- When a circuit breaker opens, the arc must be drawn off the contacts, split and cooled. Each pole has a stack of ten of these plates, 3.3 mm from one to the next: 30 a breaker, 600,000 a year.
- Datum: the middle of the plate; "forward" is towards the supply end.
- Two fibre cheeks, 2 mm thick, hold the stack. Their inner faces are 56.4 mm apart. They have round 3.5 mm holes 3 and 9 mm before and behind the middle, two of them for each plate.
- The contact arm, 10 mm wide, swings through the stack from behind and reaches 3.8 mm forward of the middle. It must not touch.
- There is room from 17 mm behind the middle to 19 mm forward of it.
- The arc faces a phase peak of 539 V. A steel runner lies below the stack, and the arm's horn ends above it. Fault currents reach 20 kA.

Steel draws an arc towards itself, so the plates are blanked from 1.5 mm DC01 and zinced. That leaves gaps of 1.8 mm. Runner, ten plates and horn make eleven short arcs, at roughly 25 V each about 275 V, half of the 539 V peak. Cooling and stretching must do the rest, which only a test can prove.

Each plate is 56.4 x 30 mm, with a notch for the arm. The notch is about 22 mm wide at its mouth and 16 mm near the arm's nose. The arm passes 1.7 mm from its edge at the closest. Its closed end lies 2.6 mm off the middle. Every other plate is turned over, so the arc has to zigzag by about 5 mm, and one die makes them all.

Two tabs a side, 3 mm wide, pass through the cheeks and are staked to heads 4.5 mm wide. The model shows them staked. The die cuts them 3.4 mm long, and the last 1.4 mm tapers to 2 mm, to find the hole and to fill the head. They sit at different places on the two edges, so turning a plate over also staggers them. In one column, 3.5 mm holes at 3.3 mm pitch would run together.

The model, in CadQuery:

```python
"""Arc plate, with its tabs as staked in the cheeks, not as blanked. Every other plate is turned over, so that the notches zigzag and the tabs are staggered."""

import cadquery as cq

FIBRE_T = 2
PLATE_W = 56.4
PLATE_L = 30
PLATE_T = 1.5
TABS = (-9, 3)
TAB_W = 3
TAB_HEAD = (4.5, 0.8)


def outline(*corners):
    """A plate with a polygon's outline; a corner's third number is its radius."""
    body = (
        cq.Workplane("XY", origin=(0, 0, -PLATE_T / 2))
        .polyline([c[:2] for c in corners])
        .close()
        .extrude(PLATE_T)
    )
    for x, y, radius in (c for c in corners if len(c) == 3):
        body = body.edges("|Z").edges(cq.selectors.NearestToPointSelector((x, y, 0))).fillet(radius)
    return body


w, l = PLATE_W / 2, PLATE_L / 2
plate = outline(
    (-w, -l, 1), (-11, -l, 1), (-8, 4, 3), (3, 11, 1.5), (8, 4, 3), (11, -l, 1), (w, -l, 1), (w, l, 1), (-w, l, 1)
)

necks = (
    cq.Workplane("XY", origin=(0, 0, -PLATE_T / 2))
    .pushPoints([(w + FIBRE_T / 2, u) for u in TABS])
    .rect(FIBRE_T, TAB_W)
    .extrude(PLATE_T)
)
heads = (
    cq.Workplane("XY", origin=(0, 0, -PLATE_T / 2))
    .pushPoints([(w + FIBRE_T + TAB_HEAD[1] / 2, u) for u in TABS])
    .rect(*TAB_HEAD[::-1])
    .extrude(PLATE_T)
)
tabs = necks.union(heads)

result = plate.union(tabs).union(tabs.rotate((0, 0, 0), (0, 0, 1), 180))
```
